The torch of a welding robot turns on this hollow part, which is driven by a pinion of 14 teeth, module 1, profile shift +0.3, at 42 mm centre distance, and lets a fixed cable liner 43.4 mm across pass through. Along its axis, from the wrist's centre, come a 50 × 58 × 4 seal at 33.5 mm, a sprung half wheel from 41 to 45 mm that turns on a 50 mm hub, is held by a snap ring and is pushed by twelve springs, 3 mm thick and 11 mm long when free, at 28.5 mm radius, then the main teeth up to 52 mm, a 60 × 76 × 8 crossed roller bearing from 53 mm, and at 64 mm the tool flange with six M3 screws on a 52 mm circle. Torque is 9 N m rated and 15 at peak, in grease; we make 300 a year.

A 42 mm centre distance with 14 teeth gives 70 teeth here, with a shift of −0.3 to match the pinion. The sprung half takes the first 4 mm of the pinion's width, and this part's own teeth the other 7 mm. The springs, squeezed from 11 to 8 mm, push with 28.7 N each, which makes 12 × 28.7 × 0.0285 = 9.8 N m between the two, and in one sense of turning this part's teeth bear that on top of the load. At 15 N m they then carry (15 + 9.8) / 0.035 = 710 N.

The bore is 44 mm, just clear of the liner. That leaves a 3 mm wall under the seal and 8 mm inside the bearing, enough for M3 threads in its end. This end stops 0.1 mm short of the flange, so the screws clamp the bearing's inner ring against a 65 mm shoulder.

Twelve pockets in the face toward the half wheel hold the springs, and a groove takes the snap ring.

One piece keeps teeth, seal track and bearing seat concentric. It is turned from 42CrMo4 tube and hobbed. Teeth and track are induction hardened, and track and seat are ground.

CAD program (build123d, mm):

```python
"""Twist spindle."""

import math
from typing import NamedTuple
from build123d import *

PITCH = {3: 0.5, 4: 0.7, 5: 0.8, 6: 1, 8: 1.25, 10: 1.5, 12: 1.75, 16: 2}  # ISO 261, coarse
LEAD = 0.5  # lead-in chamfer
BACKLASH = 0.06  # comes off each gear's teeth
CLAMP_GAP = 0.1  # left beside a bearing ring, so that the screws clamp the ring


class Bolts(NamedTuple):
    """A group of screws. It is laid on the face where two pieces meet, whose normal points to the heads."""
    m: int
    length: float
    grip: float  # from that face to the heads
    spots: list
    pin: tuple = ()  # x, y and diameter of a dowel that clocks the joint
    slot: float = 0  # what the dowel's hole is longer than wide, on the heads' side

    @property
    def depth(self):
        return self.length - self.grip + 2 * PITCH[self.m]


def polar(r, angle):
    return r * math.cos(math.radians(angle)), r * math.sin(math.radians(angle))


def circle_of(pcd, count, start=0.0):
    return [polar(pcd / 2, start + 360 * k / count) for k in range(count)]


def corners(dx, dy, x=0.0, y=0.0):
    return [(x + i * dx / 2, y + j * dy / 2) for i, j in ((1, 1), (-1, 1), (-1, -1), (1, -1))]


def face(way, x=0.0, y=0.0, z=0.0):
    """The plane through x, y, z that looks that way; its own x is X, or Y where it looks along X."""
    normal = [(1 if way[0] == "+" else -1) * (axis == way[1]) for axis in "XYZ"]
    return Plane((x, y, z), x_dir=(0, 1, 0) if way[1] == "X" else (1, 0, 0), z_dir=normal)


class SplitWheel(NamedTuple):
    """A wheel along z with a narrow half behind it. Springs turn the half until the two hold the pinion's teeth by both flanks."""
    module: float
    teeth: int
    shift: float
    start: float
    joint: float  # where the half meets the wheel
    end: float
    hub: float  # the half turns on it
    spring_r: float
    spring: tuple  # outside, wire, free length, fitted length
    pocket: tuple  # width and corner of a spring's pocket, which is as long as the free spring
    ring: tuple  # the snap ring behind the half: thickness, width, diameter of its groove

    @property
    def tip(self):
        return self.module * (self.teeth / 2 + 1 + self.shift)

    @property
    def turn(self):
        """How far the half lags behind the wheel."""
        return math.degrees(2 * BACKLASH / (self.module * self.teeth / 2))

    @property
    def rate(self):
        """Of one spring, in N/mm."""
        outside, wire = self.spring[:2]
        return SPRING_G * wire ** 4 / (8 * (outside - wire) ** 3 * SPRING_COILS)

    @property
    def pocket_depth(self):
        return self.spring[0] / 2 + HALF_PLAY

    def pockets(self, way):
        """Those of the wheel (-1) or of its half (1), each as a place and an outline; a spring lies at each place, along y."""
        free, fitted = self.spring[2:]
        return [Rot(0, 0, 360 * k / SPLIT_SPRINGS + self.turn * (way > 0)) for k in range(SPLIT_SPRINGS)], oblong(self.pocket[0], free, self.pocket[1],
            self.spring_r, way * (free - fitted) / 2)

    def clocked(self, toward):
        """The turn at which a pinion's tooth at that angle stands in a gap, and touches the wheel."""
        return (toward + 180 / self.teeth) % (360 / self.teeth) + self.turn / 2

    @property
    def groove(self):
        return self.ring[2], self.start - self.ring[0] - 2 * HALF_PLAY, self.start


SPLIT_SPRINGS, SPRING_COILS, SPRING_G, HALF_PLAY = 12, 10, 81500, 0.05  # springs to a wheel, their active coils and shear modulus
WRIST_BORE = 44
TWIST_WHEEL = SplitWheel(1, 70, -0.3, 41, 45, 52, 50, 28.5, (3, 0.6, 11, 8), (4.4, 1.1), (1.5, 2.3, 48.8))
ROLLER, ROLLER_X = (60, 76, 8), TWIST_WHEEL.end + 1  # slim crossed roller bearing
SPINDLE_SEAL_X = 33.5
FLANGE_SOCKET = 3
SPINDLE_END = face("+X", ROLLER_X + ROLLER[2] + FLANGE_SOCKET)
SPINDLE_BOLTS = Bolts(3, 20, 15, circle_of(52, 6))


def broken(points):
    """An outline with its chamfers worked in; a point is (r, z) or (r, z, chamfer)."""
    out = []
    for before, point, after in zip(points[-1:] + points[:-1], points, points[1:] + points[:1]):
        if len(point) == 2:
            out.append(point)
            continue
        for other in (before, after):
            share = point[2] / math.dist(point[:2], other[:2])
            out.append(tuple(a + (b - a) * share for a, b in zip(point[:2], other[:2])))
    return out


def shape(points):
    """A face with rounded corners; a point is (x, y) or (x, y, radius)."""
    flat = [p[:2] for p in points]
    turning = sum(a[0] * b[1] - a[1] * b[0] for a, b in zip(flat, flat[1:] + flat[:1]))
    with BuildSketch() as sketch:
        Polygon(*(flat if turning > 0 else flat[::-1]), align=None)
        for x, y, radius in (p for p in points if len(p) == 3):
            fillet(sketch.vertices().sort_by_distance((x, y, 0))[0], radius)
    return sketch.sketch


def spun(points, plane=Plane.XY):
    """A solid of revolution about the plane's normal, with rounded corners."""
    return plane * Solid.revolve(Plane.XZ * shape(points).face(), 360, Axis.Z)


def turned(points, plane=Plane.XY):
    """The same with chamfers."""
    return spun(broken(points), plane)


def slab(sketch, plane, start, end):
    return Solid.extrude(plane.offset(start) * sketch.face(), plane.z_dir * (end - start))


def oblong(w, h, r, x=0.0, y=0.0):
    return shape([(*p, r) for p in corners(w, h, x, y)])


def cut(*solids):
    add(list(solids), mode=Mode.SUBTRACT)


def holes(plane, spots, d, start, end):
    cut(*(plane * Solid.make_cylinder(d / 2, end - start, Plane((x, y, start))) for x, y in spots))


def tapped(plane, bolts, depth=None):
    holes(plane, bolts.spots, bolts.m, -(depth or bolts.depth), 0)
    if bolts.pin:
        holes(plane, [bolts.pin[:2]], bolts.pin[2], -bolts.pin[2] - 1, 0)


def teeth_outline(module, count, shift=0.0, over=0.0):
    """An involute gear with a tooth on +x; its flanks run on by over, where a turned blank gives the tips."""
    r = module * count / 2
    base, root, tip = r * math.cos(math.radians(20)), r - (1.25 - shift) * module, r + (1 + shift) * module + over
    involute = lambda radius: (lambda a: math.tan(a) - a)(math.acos(min(base / radius, 1)))
    thick = module * (math.pi / 2 + 2 * shift * math.tan(math.radians(20))) - BACKLASH
    half = lambda radius: math.degrees(thick / (2 * r) + involute(r) - involute(radius))
    start = max(base, root)
    flank = (start, (start + tip) / 2, tip)
    edges = []
    for middle in (360 * k / count for k in range(count)):
        rise, fall = ([polar(radius, middle + way * half(radius)) for radius in flank] for way in (-1, 1))
        foot, heel, step = (polar(root, middle + a) for a in (-half(start), half(start), 360 / count - half(start)))
        edges += [Edge.make_three_point_arc(*rise), Edge.make_line(rise[2], fall[2]), Edge.make_three_point_arc(*fall[::-1]), Edge.make_line(heel, step)]
        if start > root:
            edges += [Edge.make_line(foot, rise[0]), Edge.make_line(fall[0], heel)]
    return Face(Wire(edges))


def cut_teeth(module, count, start, end, shift=0.0):
    with BuildSketch() as gaps:
        Circle(module * (count / 2 + 3))
        add(teeth_outline(module, count, shift, over=0.05), mode=Mode.SUBTRACT)
    cut(slab(gaps.sketch, Plane.XY, start, end))


def spring_pockets(wheel, way):
    places, outline = wheel.pockets(way)
    one = slab(outline, Plane.XY.offset(wheel.joint), 0, -way * wheel.pocket_depth)
    cut(*(place * one for place in places))


def split_teeth(wheel):
    """The teeth, spring pockets and snap ring groove of a split wheel's fixed part."""
    cut_teeth(wheel.module, wheel.teeth, wheel.joint, wheel.end, wheel.shift)
    spring_pockets(wheel, -1)
    d, start, end = wheel.groove
    cut(ring_of(d, wheel.hub + 2, start, end))


SPINDLE_TURN, SPINDLE_START, SPINDLE_TOP = TWIST_WHEEL.clocked(180), SPINDLE_SEAL_X + 0.5, SPINDLE_END.origin.X - CLAMP_GAP
SPINDLE_PROFILE = [(WRIST_BORE / 2, SPINDLE_START, LEAD), (TWIST_WHEEL.hub / 2, SPINDLE_START, 0.8), (TWIST_WHEEL.hub / 2, TWIST_WHEEL.joint),
                   (TWIST_WHEEL.tip, TWIST_WHEEL.joint, 0.3), (TWIST_WHEEL.tip, TWIST_WHEEL.end, 0.3), (32.5, TWIST_WHEEL.end), (32.5, ROLLER_X),
                   (ROLLER[0] / 2, ROLLER_X), (ROLLER[0] / 2, SPINDLE_TOP, LEAD), (WRIST_BORE / 2, SPINDLE_TOP, LEAD)]


def ring_of(bore_d, outer_d, start, end, edge=0.0):
    ends = [(outer_d / 2, z, edge) if edge else (outer_d / 2, z) for z in (start, end)]
    return turned([(bore_d / 2, start), *ends, (bore_d / 2, end)])


with BuildPart() as spindle:
    add(turned(SPINDLE_PROFILE))
    split_teeth(TWIST_WHEEL)
    tapped(Plane.XY.offset(SPINDLE_END.origin.X).rotated((0, 0, -SPINDLE_TURN)), SPINDLE_BOLTS)

result = spindle.part
```
